Spilt water leaves a small watering robot through a chute on its deck. The wall wanted here closes the rear of the tier above that deck and lets the chute through.

- Datum: deck's top face, on the robot's centre line; y to the left, mm.
- Side walls: inner faces at y ±62, top edges at 56.
- Chute: from y -1 to 46, with side ribs 6 high. The ribs' sheet can be up to 0.5 thicker than nominal.
- Load: the side walls carry nozzles. A 40 N knock 59 outside a side wall tries to rock it, and this wall helps to hold it upright.
- The lower edge is bedded in silicone on the deck.
- Environment: wet at the chute.
- One a year.

The wall works as a brace between the two side walls. I make it 124 mm long, so that its ends butt against their inner faces and can be cemented over the full 56 mm height. A joint that tall resists the 40 x 59 = 2,360 N mm rocking moment far better than a few screws would.

It is laser-cut from 3 mm acrylic, which water does not harm.

The notch for the chute is 47.4 mm wide and 6.6 mm high. It clears the ribs by 0.2 mm at each side. Above them 0.6 mm is left, because ribs at the top of their tolerance would otherwise lift the wall off its silicone bed. The silicone closes what gap remains.

CAD program (CadQuery, mm):

```python
"""Upper rear wall, drawn flat: x runs to the robot's left (the brief's y), y up from the deck and z forward."""

import cadquery as cq

WALL = 3
BLOCK_T = 6
PLAY = 0.2
BLOCK_PLAY = 0.6  # in a notch over the thickest sheet, whose thickness varies
BODY_W = 130
UPPER_H = 56
HALF_W = BODY_W / 2
INNER_W = HALF_W - WALL
KERB_H = BLOCK_T
DRAIN_Y0 = -1
DRAIN_Y1 = 46

NOTCH_X0 = DRAIN_Y0 - PLAY
NOTCH_X1 = DRAIN_Y1 + PLAY
NOTCH_H = KERB_H + BLOCK_PLAY

result = (
    cq.Workplane("XY")
    .moveTo(-INNER_W, 0)
    .lineTo(NOTCH_X0, 0)
    .lineTo(NOTCH_X0, NOTCH_H)  # over the drain's chute
    .lineTo(NOTCH_X1, NOTCH_H)
    .lineTo(NOTCH_X1, 0)
    .lineTo(INNER_W, 0)
    .lineTo(INNER_W, UPPER_H)
    .lineTo(-INNER_W, UPPER_H)
    .close()
    .extrude(WALL)
)
```
